Safety warnings must stay readable on the front of a robotic mower, where people approach it and where it nudges obstacles, gets wet and is hosed down. They go on the smooth ASA face of the bumper's nose, which curves round an upright axis with a radius of 680 mm and offers a field 220 mm wide, from 50 to 104 mm above the ground. The print needs at least 130 x 30 mm, and 30,000 sets are used a year.

A printed film does this at the least cost and lets each country have its own text, which lettering moulded into the bumper would not. I choose self-adhesive PET, 0.3 mm thick, because it resists water and rubbing better than paper.

The label is 152 mm long and 38 mm high, so the print keeps a margin. Its middle lies 78 mm above the ground. That leaves at least 7 mm of bare face above and below and 34 mm at each end, so its edges stay off the bumper's own edges, where knocks would lift them. Corners of 3 mm radius are harder to peel than square ones.

The face bends only one way, so flat film lies on it without creases. The label is cut flat with a steel-rule die and rolled on.

The model, in build123d:

```python
"""Warning label. Laid round the bumper's nose: it lies along x, its upper edge toward +y, and bends away from its face at +z. The origin is in the middle of its back, which sits 78 mm above the ground on the mower."""

import math
from build123d import *

NOSE_PAD_R = 680
LABEL_T = 0.3
WARNING_LABEL = (152, 38, 78)
CUT = Mode.SUBTRACT

length, high, _ = WARNING_LABEL
with BuildPart() as label:
    with BuildSketch(Plane.XZ):
        with Locations((0, -NOSE_PAD_R)):
            Circle(NOSE_PAD_R + LABEL_T)
            Circle(NOSE_PAD_R, mode=CUT)
    extrude(amount=high, both=True)
    with BuildSketch(Plane.XY.offset(-10)):
        RectangleRounded(2 * NOSE_PAD_R * math.sin(length / 2 / NOSE_PAD_R), high, 3)
    extrude(amount=20, mode=Mode.INTERSECT)

result = label.part
```
